A 2.1 kg quadcopter stands on four slanting legs. Crews land it on rough ground, and a bent leg must be easy to change.

- Datum: the centre of the ball foot, on the leg's axis. The axis leans 33 degrees from vertical.
- Foot: a rubber cap, 11 mm deep, for a 6 mm rod that ends at the datum.
- Frame socket: its mouth is 76 mm up the axis. It has a 6.00 mm bore, 6 mm deep with a flat floor, then an M5 thread that ends 14.3 mm from the mouth.
- A level landing at 1 m/s on all four feet must leave no bend.
- In a harder landing the leg should give way before the socket.
- Make 400 a year, as light as possible.

The landing brings ½ x 2.1 x 1² = 1.05 J, or 0.26 J a leg, and the leg has to take it by springing. A 6 mm bar of 7075 yields at 503 MPa x 21.2 mm³ = 10.7 N m. That is 140 N sideways at 76 mm, with 4.5 mm of deflection, so it stores 0.32 J. In 6061, at 276 MPa, the same bar would store less than a third of that and stay bent.

Drawn bar already has the right diameter, so the leg is sawn to 89 mm and worked only at its ends.

The upper end has a 5.97 mm pilot that fits the socket's bore and takes the bending, so the M5 thread beyond it only holds the leg in. The pilot's shoulder seats on the bore's floor. A relief 1.5 mm wide and 3.8 mm in diameter lets the thread run out before that shoulder. Both ends have 0.5 mm chamfers.

CAD program (build123d, mm):

```python
"""Leg."""

from build123d import *

LEG_D, LEG_L = 6, 76
PILOT_D, PILOT_L, LEG_M, LEG_STUD = 5.97, 6, 5, 7  # the pilot takes the bending off the thread
LEG_RELIEF = 1.5
LEG_NECK = 3.8
LEG_CHAMFER = 0.5
LEG_SHOULDER = LEG_L + PILOT_L
UP = (Align.CENTER, Align.CENTER, Align.MIN)


def ring(outside, bore, height):
    with BuildPart() as part:
        Cylinder(outside / 2, height, align=UP)
        Hole(bore / 2)
    return part.part


with BuildPart() as leg:
    Cylinder(LEG_D / 2, LEG_L - 1, align=UP)
    Cylinder(PILOT_D / 2, LEG_SHOULDER, align=UP)
    Cylinder(LEG_M / 2, LEG_SHOULDER + LEG_STUD, align=UP)
    chamfer(leg.edges().group_by(Axis.Z)[0] + leg.edges().group_by(Axis.Z)[-1], LEG_CHAMFER)
    with Locations((0, 0, LEG_SHOULDER)):
        add(ring(LEG_D, LEG_NECK, LEG_RELIEF), mode=Mode.SUBTRACT)  # thread relief

result = leg.part
```
